- Joins two columns of D cells in series in a battery bay; carries up to 2.5 A.
- Datum: midway between the columns, at the height of their axes, on the bay's end wall (y = 0, toward the cells); mm.
- Columns: axes at x = ±17.6, cells 34.2 in diameter. One ends in a button 9.4 across, the other presses through a coil spring of 12 diameter that is soldered to this part.
- Each column pushes with 8 to 16 N, for good.
- End wall: up to 0.5 behind the datum plane at the axes. At most 1 is free between that plane and the columns.
- Fixing place: a plastic boss of 6 diameter, its flat end facing down, 21.4 above the axes, at x 0, y 7.
- Damp air; must not corrode.
- Three in each set: 300,000 a year.

The part needs conductivity, some spring and a face that takes solder: C260 brass, 0.8 mm thick, nickel plated. At 300,000 a year a progressive die makes it.

A blade 52 mm long and 18 high spans both columns and gives the coil spring a full seat. A neck 14 mm wide rises from its middle and bends over into a foot, which is screwed up against the boss.

Two columns push with up to 32 N. The neck yields by the 0.5 mm behind the blade, and then the wall takes the load. The screw therefore only keeps the contact in place.

The bend has a 1 mm inside radius. The 3.3 mm hole starts 3.5 mm beyond it, so bending doesn't pull the hole out of round. The foot's underside is 20.6 mm above the axes, while the cells reach 17.1, which leaves 3.5 mm for the screw's head.

The part in CadQuery (millimetres):

```python
"""Link contact. A blade behind the cells, on a neck whose foot is screwed to the bay's ceiling.

x and y run from the brief's datum; z = 0 lies 24.6 below it, so the cells' axes are at z = CELL_Z.
"""

import cadquery as cq

SMALL, LARGE = 2.9, 3.5  # tapping screws
CLEAR = {SMALL: 3.3, LARGE: 4}
CELL_Z = 24.6
CONTACT_T, CONTACT_Z, CONTACT_REACH, CONTACT_BEND, BLADE, NECK, FOOT = 0.8, 46, 7, 1, 18, 14, 12
LINK_HALF = 26

t, r = CONTACT_T, CONTACT_BEND

# neck and foot, bent from one strip
neck = (
    cq.Workplane("YZ")
    .moveTo(0, CELL_Z)
    .lineTo(0, CONTACT_Z - t - r)
    .tangentArcPoint((t + r, CONTACT_Z), relative=False)
    .lineTo(FOOT, CONTACT_Z)
    .lineTo(FOOT, CONTACT_Z - t)
    .lineTo(t + r, CONTACT_Z - t)
    .tangentArcPoint((t, CONTACT_Z - t - r), relative=False)
    .lineTo(t, CELL_Z)
    .close()
    .extrude(NECK / 2, both=True)
)

blade = cq.Workplane("XY", origin=(0, 0, CELL_Z)).box(2 * LINK_HALF, t, BLADE, centered=(True, False, True))

# screw hole in the foot
screw = cq.Workplane("XY", origin=(0, CONTACT_REACH, CONTACT_Z - 1)).circle(CLEAR[SMALL] / 2).extrude(1)

contact = neck.union(blade).cut(screw)

result = contact
```
